Hydrogen from a cart's battery bay has to reach the open air across a closed box beam. Three straight passages do this, and this part is one of them.

Distances are from the cart's centreline, outward:
- The beam's two side plates lie at 638 to 650 and 838 to 850 mm. The passage goes through both, by a hole of 60.3 mm in each, and must be welded tight to them.
- The edge channel's inner face is at 987 mm. It has a round outlet of 50 mm on the passage's axis.
- A flange lies 32 mm above the axis.

The passage may not be narrower than the outlet. There is no load beyond its own weight. The yearly need is 300.

A plain length of tube does the whole job, sawn from mild steel so that it welds to the beam like any other piece.

The size is 60 x 4 mm. The bore of 52 mm is wider than the 50 mm outlet by 1 mm all round, so a small error in placing does not choke the passage. The outside radius of 30 mm stays 2 mm under the flange. The 4 mm wall takes a fillet weld without burning through. The plates' holes leave only 0.3 mm, so the tube is ordered as precision tube (grade E235, which welds alike); ordinary structural tube of this size may measure up to 60.9 mm and would not enter.

It is 355 mm long. From the channel's inner face to the inner plate's far side is 987 - 638 = 349 mm, and the remaining 6 mm stand proud in the battery bay to carry the weld.

The model, in FreeCAD:

```python
"""Vent pipe. Z = 0 is its outer end, at the edge channel's inner face; Z runs inward, toward the cart's centreline."""

import FreeCAD as App
import Part
from FreeCAD import Vector

DECK_W = 2000
WHEEL_X = 744
SEAT_SPAN = 100  # from the box beam's middle, at WHEEL_X, to the middle of each side plate
DECK_LIP = 5
THIN = 12
SIDE_X = DECK_W / 2 - DECK_LIP
SIDE_T = 8
WEB_IN = WHEEL_X - SEAT_SPAN - THIN / 2
VENT_D = 60
VENT_T = 4
VENT_L = SIDE_X - SIDE_T - WEB_IN + 6
inside = VENT_D - 2 * VENT_T
outside = VENT_D
length = VENT_L

bush = Part.makeCylinder(outside / 2, length)
bush = bush.cut(Part.makeCylinder(inside / 2, length + 2, Vector(0, 0, -1)))

result = bush
Part.show(result)
```
